Cutting feeds on a small rotary table are cranked by hand at this wheel, which needs about 1.1 N m at full load, with at most 40 N wanted at the grip. It seats on the end of a 20 mm collar, from which a 12 mm shaft with a flat 1 mm deep runs 23.5 mm further out, 38 mm above the machine's table. Its inner face presses a wave washer 28 mm across and covers the 33 mm recess of a 41 mm dial, which ends 0.2 mm short of that face and is turned by the fingers for zeroing; two grip pegs with shanks 6.03 mm across and 9 mm long are pressed into it, chips and oil reach it, and 1,500 a year are made.

Height above the machine's table limits this wheel: at 64 mm diameter it clears by 38 - 32 = 6 mm. The pegs sit at 25 mm radius, so full load takes 1.1 / 0.025 = 44 N, slightly over the 40 N wanted and still to be tested. Moving them to 27.5 mm would meet it, but would leave only 1.5 mm of rim outside the 6 mm holes instead of 4 mm. The wheel is turned from free-cutting steel and blackened. A 36 mm hub, 11 mm long, closes the dial's 33 mm recess and backs the wave washer. It also holds the rim away from the dial, so fingers can reach in to zero it, and takes an M6 set screw that bears on the shaft's flat. The rim is 12.5 mm thick, enough for the full 9 mm of the peg shanks, and knurled for turning by the edge.

The part in FreeCAD (millimetres):

```python
"""Handwheel."""

import math
import FreeCAD as App
import Part
from FreeCAD import Vector

EDGE = 0.5
KNURL_PITCH, KNURL_W, KNURL_LEAN = 2, 0.45, 30
SHAFT_D = 12
HAND_D = 64
HAND_T = 12.5
HAND_HUB_D = 36
HAND_HUB_L = 11
HAND_EDGE = 1.5
PEG_R = 25
PEG_SHANK = 6
X_AXIS = Vector(1, 0, 0)
Z_AXIS = Vector(0, 0, 1)


def rod(d, length, edge=EDGE):
    pin = Part.makeCylinder(d / 2, length)
    return pin.makeChamfer(edge, [e for e in pin.Edges if isinstance(e.Curve, Part.Circle)])


def knurl(shape, d, z, width, leans=(-KNURL_LEAN, KNURL_LEAN)):
    """Cuts V grooves round a band whose middle is at z, one set for each lean."""
    count = round(math.pi * d / KNURL_PITCH)
    for lean in leans:
        groove = Part.makeBox(KNURL_W, KNURL_W, width, Vector(-KNURL_W / 2, -KNURL_W / 2, -width / 2))
        groove.rotate(Vector(), Z_AXIS, 45)
        groove.rotate(Vector(), X_AXIS, lean)
        groove.translate(Vector(d / 2, 0, z))
        shape = shape.cut([groove.rotated(Vector(), Z_AXIS, i * 360 / count) for i in range(count)])
    return shape.removeSplitter()


PEGS = [(0, PEG_R), (0, -PEG_R)]

wheel = rod(HAND_D, HAND_T, HAND_EDGE).translated(Vector(0, 0, HAND_HUB_L))
wheel = wheel.fuse(rod(HAND_HUB_D, HAND_HUB_L + 1)).removeSplitter()

through = HAND_HUB_L + HAND_T + 2
wheel = wheel.cut(Part.makeCylinder(SHAFT_D / 2, through, Vector(0, 0, -1)))
for x, y in PEGS:
    wheel = wheel.cut(Part.makeCylinder(PEG_SHANK / 2, through, Vector(x, y, -1)))
# From the shaft's axis out through one side of the hub
wheel = wheel.cut(Part.makeCylinder(6 / 2, HAND_HUB_D, Vector(0, 0, HAND_HUB_L / 2), X_AXIS))
wheel = knurl(wheel, HAND_D, HAND_HUB_L + HAND_T / 2, HAND_T)

result = wheel
Part.show(result)
```
